Robot body shells, front and rear, hang by their upper part on small brackets, four to a shell.
- Datum: top face of a 4 mm aluminium plate, directly below the end of the shell's boss; y points inward over the plate, z up.
- Plate: M4 thread at y = 24.
- Shell: an 8 mm plastic boss ends at y = 0, z = 22, and takes a 3.5 mm tapping screw driven from inside.
- The bracket goes onto the shell first; then the shell is set in place and the bracket screwed down from above.
- Load: a quarter of a 2 kg shell, and 50 N in or out when somebody pushes the body.
- Dry indoors, hidden.
- 16,000 a year.

Two holes at right angles make this an L: one laser-cut strip, one bend. DC01 sheet folds easily, and zinc plating is enough indoors.

The strip is 20 mm wide and 2.5 mm thick. A push of 50 N, 22 mm above the plate, bends it most at the foot's hole, where 15.5 mm of width is left: 50 × 22/16.1 = 68 MPa, about half of what this steel bears before it yields.

Leg and foot run 8 mm past their holes. The foot's hole is 4.5 mm for M4 and the leg's is 3.9 mm for the tapping screw, so the shell can shift by a few tenths to line up with its neighbours before the screws are tightened.

The part in CadQuery (millimetres):

```python
"""Shell bracket."""

import cadquery as cq

CLEAR = {2: 2.4, 3: 3.4, 4: 4.5, 5: 5.5, 6: 6.6}  # clearance holes, ISO 273 medium
HANGER_W, HANGER_T, HANGER_UP, HANGER_REACH = 20, 2.5, 22, 24  # shell brackets

# a strip bent with an inside radius of its own thickness
bracket = (
    cq.Workplane("YZ")
    .moveTo(0, HANGER_UP + 8)
    .lineTo(0, 2 * HANGER_T)
    .tangentArcPoint((2 * HANGER_T, 0), relative=False)
    .lineTo(HANGER_REACH + 8, 0)
    .lineTo(HANGER_REACH + 8, HANGER_T)
    .lineTo(2 * HANGER_T, HANGER_T)
    .tangentArcPoint((HANGER_T, 2 * HANGER_T), relative=False)
    .lineTo(HANGER_T, HANGER_UP + 8)
    .close()
    .extrude(HANGER_W / 2, both=True)
)

bracket = bracket.cut(
    cq.Workplane("XY", origin=(0, HANGER_REACH, 0)).circle(CLEAR[4] / 2).extrude(HANGER_T)
)
bracket = bracket.cut(
    cq.Workplane("XZ", origin=(0, 0, HANGER_UP)).circle(3.9 / 2).extrude(-HANGER_T)
)

result = bracket
```
